A toothed belt turns the hollow input shaft of a robot's base reducer, and this pulley sits on the end of that shaft: 60 mm outside, 46 mm bore, with six M4 threads 12 mm deep on a 53 mm circle in its end face. The belt is HTD 5M, 360 mm long and 15 mm wide; it runs with its middle 6.5 mm beyond the shaft's end face, from a flanged 36-tooth motor pulley whose axis is 79.7 mm away, and is looped on from the free end. A cable tube of 44 mm, which doesn't turn with the shaft, passes through the middle, the pulley turns at up to 3600 rpm with 8.5 N m at peak, and 300 are needed a year.

Belt length and centre distance fix the count: 44 teeth, a tip diameter of 68.9 mm. The motor pulley's flanges already guide the belt, so this one has none and the belt slips on from the end. Its teeth are 17 mm long, 1 mm more than the belt on each side.

A recess 60 mm across and 2 mm deep centres the pulley on the shaft. Six M4 screws pass through the remaining 15 mm; with 25 mm screws, 10 mm is left for the thread. The bore repeats the shaft's 46 mm and clears the cable tube by 1 mm all round.

Under the teeth the thinnest place is at the chamfered mouth of the recess: 32.3 − 30.6 = 1.7 mm. The peak belt pull is 8.5 / 0.035 = 243 N, which is light for 6061-T6. The blank is turned, then the grooves are milled with a form cutter and the holes drilled.

The part in build123d (millimetres):

```python
"""J1 input pulley."""

import math
from dataclasses import dataclass
from build123d import *

O = (0, 0)
LEAD = 0.6
CLEARANCE = {3: 3.4, 4: 4.5, 5: 5.5, 6: 6.6, 8: 9, 10: 11, 12: 13.5}


def around(centre, d, count, first=0):
    """Points on a bolt circle."""
    turns = [math.radians(first + 360 * k / count) for k in range(count)]
    return [(centre[0] + d / 2 * math.cos(t), centre[1] + d / 2 * math.sin(t)) for t in turns]


def sign(way):
    return 1 if way[0] == "+" else -1


def point(axis, at, level):
    u, v = at
    return {"X": Vector(level, u, v), "Y": Vector(u, level, v), "Z": Vector(u, v, level)}[axis]


def toward(way):
    return point(way[1], O, sign(way))


def spot(way, at, level, turn=0):
    """The place of a piece whose z axis looks that way."""
    return Location(Plane(point(way[1], at, level), point(way[1], (1, 0), 0), toward(way))) * Rot(0, 0, turn)


def _rounded(wire, corners):
    face = Face(wire)
    for u, v, *radius in corners:
        if radius:
            face = face.fillet_2d(radius[0], [min(face.vertices(), key=lambda p: math.dist((p.X, p.Y), (u, v)))])
    return face if face.normal_at().Z > 0 else -face


def outline(*corners):
    """A polygon; a third number rounds that corner."""
    return _rounded(Wire.make_polygon([c[:2] for c in corners]), corners)


def pierced(face, *openings):
    return face.cut(*openings).face() if openings else face


def disc(centre, d):
    return Face(Wire.make_circle(d / 2, Plane(centre)))


def band(a, ra, b, rb):
    """Two circles and their outer tangents."""
    line, open_by = math.atan2(b[1] - a[1], b[0] - a[0]), math.acos((ra - rb) / math.dist(a, b))
    on = lambda c, r, t: (c[0] + r * math.cos(line + t), c[1] + r * math.sin(line + t))
    first, second = [on(a, ra, t) for t in (open_by, math.pi, -open_by)], [on(b, rb, t) for t in (-open_by, 0, open_by)]
    return Face(Wire([Edge.make_three_point_arc(*first), Edge.make_line(first[2], second[0]), Edge.make_three_point_arc(*second), Edge.make_line(second[2], first[0])]))


def turned(corners, axis="Z", at=O):
    """A body of revolution from (radius, level) corners."""
    return spot("+" + axis, at, 0) * Solid.revolve(Plane.XZ * outline(*corners), 360, Axis.Z)


@dataclass
class Holes:
    """Drilled holes, ending in the drill's point unless they go through; pitch: if given, tapped to that depth at this pitch; reamed: H7."""
    note: str
    way: str
    at: list
    d: float
    top: float
    depth: float
    through: bool = False
    pitch: float = 0
    reamed: bool = False

    @property
    def drill(self):
        return round(self.d - self.pitch + 1e-6, 1) if self.pitch else round(self.d - 0.2, 1) if self.reamed else self.d

    @property
    def drilled(self):
        return self.depth + (1.6 * self.pitch if self.pitch else 1 if self.reamed else 0)

    def solids(self):
        r, core = self.d / 2, self.drill / 2
        end = [(0, -self.depth - 0.5), (r, -self.depth - 0.5)] if self.through else [(0, -self.drilled - 0.6 * core), (core, -self.drilled)]
        if not self.through and core < r:
            end += [(core, -self.depth), (r, -self.depth)]
        hole = turned([*end, (r, 0.01), (0, 0.01)])
        return [spot(self.way, p, self.top) * hole for p in self.at]


@dataclass(frozen=True)
class HatGear:
    """A hollow hat-type strain wave unit. Lengths count from the face of the large, turning ring."""
    size: int
    ratio: int
    ring: int
    ring_to: int
    spline: int
    spline_to: int
    boss: int
    boss_to: int
    shaft: int
    hollow: int
    shaft_to: int
    ring_bolts: tuple
    spline_bolts: tuple
    shaft_bolts: tuple
    grams: int


J1_GEAR = HatGear(40, 80, 170, 28, 140, 48, 94, 54, 60, 46, 70, (158, 12, 6), (122, 12, 6), (53, 6, 4), 5200)


def bolts(centre, pattern):
    circle, count, _ = pattern
    return around(centre, circle, count, 180 / count)


HTD = {5: (0.57, 1.56, 2.16, 0.5, 1.7), 3: (0.38, 0.91, 1.28, 0.3, 1.2)}  # by pitch: pitch line over the tips; a groove's radius, depth and tip radius; belt back
FLANK = 7  # degrees that each side of an HTD groove opens
PULLEY_PILOT = 2
BELT_PLAY = 1


@dataclass(frozen=True)
class Belt:
    pitch: int
    length: int
    width: int
    driver: int
    driven: int

    def tip(self, teeth):
        return round(teeth * self.pitch / math.pi - 2 * HTD[self.pitch][0], 2)

    @property
    def face(self):
        """The length of the input pulley's teeth. The motor pulley's two flanges guide the belt."""
        return self.width + 2 * BELT_PLAY

    @property
    def centres(self):
        free = self.length - (self.driver + self.driven) * self.pitch / 2
        step = (self.driven - self.driver) * self.pitch / math.pi
        return round((free + math.sqrt(free**2 - 2 * step**2)) / 4, 1)


J1_BELT = Belt(5, 360, 15, 36, 44)


def section(corners):
    return Plane.XZ * outline(*corners)


def toothed(belt, teeth):
    """The outline of an HTD pulley: round-bottomed grooves that open outward, with a radius at each tip."""
    _, r, depth, edge, _ = HTD[belt.pitch]
    tip = belt.tip(teeth) / 2
    with BuildSketch() as wheel:
        Circle(tip)
        with PolarLocations(tip - depth + r, teeth):
            add(band(O, r, (depth, 0), r + depth * math.sin(math.radians(FLANK))), mode=Mode.SUBTRACT)
        fillet([v for v in wheel.vertices() if math.isclose(math.hypot(v.X, v.Y), tip, abs_tol=0.001)], edge)
    return wheel.face()


def hollow_pulley_section(belt, gear):
    """Its recess at z = 0 takes the end of a reducer's hollow input shaft."""
    tip, top, bore, pilot = belt.tip(belt.driven) / 2, belt.face, gear.hollow / 2, gear.shaft / 2
    return [(bore, PULLEY_PILOT), (pilot, PULLEY_PILOT), (pilot, LEAD), (pilot + LEAD, 0), (tip - 0.3, 0), (tip, 0.3), (tip, top - 0.3), (tip - 0.3, top), (bore + 0.3, top), (bore, top - 0.3)]


def hollow_pulley_holes(belt, gear):
    return Holes("clearance for the pulley screws", "+Z", bolts(O, gear.shaft_bolts), CLEARANCE[gear.shaft_bolts[2]], belt.face, belt.face - PULLEY_PILOT, True)


belt = J1_BELT
gear = J1_GEAR

with BuildPart() as pulley:
    revolve(section(hollow_pulley_section(belt, gear)), Axis.Z)
    extrude(pierced(disc(O, belt.tip(belt.driven) + 2), toothed(belt, belt.driven)), belt.face, (0, 0, 1), mode=Mode.SUBTRACT)
    add(hollow_pulley_holes(belt, gear).solids(), mode=Mode.SUBTRACT)

result = pulley.part
```
